- Joins a 4-inch exhaust hose to a sheet-metal wall in a wafer grinder. There is one at each end of the hose.
- The two walls are upright, parallel and 184 mm apart. The hose climbs at 10° from one to the other, so that water runs back.
- Datum: where the hose's axis meets the wall; distances run along that axis.
- Each wall is 2 mm stainless sheet with a Ø94 opening.
- Hose: rubber, bore 99.6 mm. Its plain cuff is 26 mm long and starts 12 mm from the datum.
- A 12 mm wide band clamp sits round the cuff, centred at 24 mm.
- Carries moist air with traces of silicon slurry, under slight suction. The joint must not leak.
- Make 50 a year, two for each machine.

The hose leaves the wall at 10°, so the slope is cut into the spigot's foot. The wall stays flat and the hose stays straight. Because the walls are parallel, the same piece turned over fits the other end.

- **Diameter:** Ø100 outside, 0.4 mm over the hose's bore, so the rubber is stretched a little before the clamp closes. With a 2 mm wall the bore is 96, and the foot stands on the sheet round the Ø94 opening.
- **Length:** 38 mm on the axis, which fills the 26 mm cuff and passes the clamp's far edge by 8 mm. The slope moves the foot by 50 × tan 10° = 8.8 mm each way. On the short side the hose therefore still ends 3 mm clear of the wall.
- **Making:** sawn from 304 tube, one square cut and one at 10°, then welded to the stainless wall. Fifty a year need no tooling.

CAD program (OpenSCAD, mm):

```openscad
// Hose spigot.

$fn = 192;

SHEET = 2;  // the tube's wall, as thick as the sheet that it is welded to
HOSE_D = 100;
HOSE_SLOPE = 10;
eps = 0.01;


module ring(outside, inside, z) {
    translate([0, 0, z[0]])
        difference() {
            cylinder(d = outside, h = z[1] - z[0]);
            translate([0, 0, -eps])
                cylinder(d = inside, h = z[1] - z[0] + 2 * eps);
        }
}


difference() {
    ring(HOSE_D, HOSE_D - 2 * SHEET, [-12, 38]);

    // the sloping foot
    rotate([HOSE_SLOPE, 0, 0])
        translate([-HOSE_D, -HOSE_D, -HOSE_D])
            cube([2 * HOSE_D, 2 * HOSE_D, HOSE_D]);
}
```
